In each stage of a coolant pump, a ring must limit backflow round the impeller's eye, a steel tube 30 mm outside that turns at 3,420 rpm and enters from above during assembly. The ring lies loose in a pocket of 38 mm bore and 3.5 mm height, its upper corner rounded to 0.8 mm inside, between a floor with a 31.5 mm hole and a cover with a 32 mm hole, and must follow the eye sideways as the shaft moves. Up to 0.6 bar of emulsion at 5 to 60 °C presses from the cover's side; 24,000 rings a year.

The ring has to seal on two faces: its bore round the eye and its underside on the floor. Pressure from above holds it down, so it needs no fastening.

A 30.3 mm bore leaves 0.3 mm of play on diameter. That rules out a plastic that swells: 1 % of growth would change the bore by as much as the whole play. Glass-filled PPS takes up very little water and stands the rubbing speed of 5.4 m/s in coolant.

Outside it measures 37 mm, so on the floor it can shift 0.44 mm each way, until its top edge meets the pocket's rounded corner, and still cover the floor hole. At 3 mm high it has 0.44 mm of axial freedom when centred, limited by the same corner. The section is an even 3.35 x 3 mm, which suits moulding in one half of the tool. A 0.7 mm chamfer at the top of the bore guides the eye in.

CAD program (CadQuery, mm):

```python
"""Neck ring."""

import cadquery as cq

NECK_BORE, NECK_D, NECK_H, NECK_LEAD = 30.3, 37, 3, 0.7

result = (
    cq.Workplane("XY")
    .circle(NECK_D / 2)
    .circle(NECK_BORE / 2)
    .extrude(NECK_H)
    .faces(">Z")
    .edges(cq.selectors.RadiusNthSelector(0))
    .chamfer(NECK_LEAD)
)
```
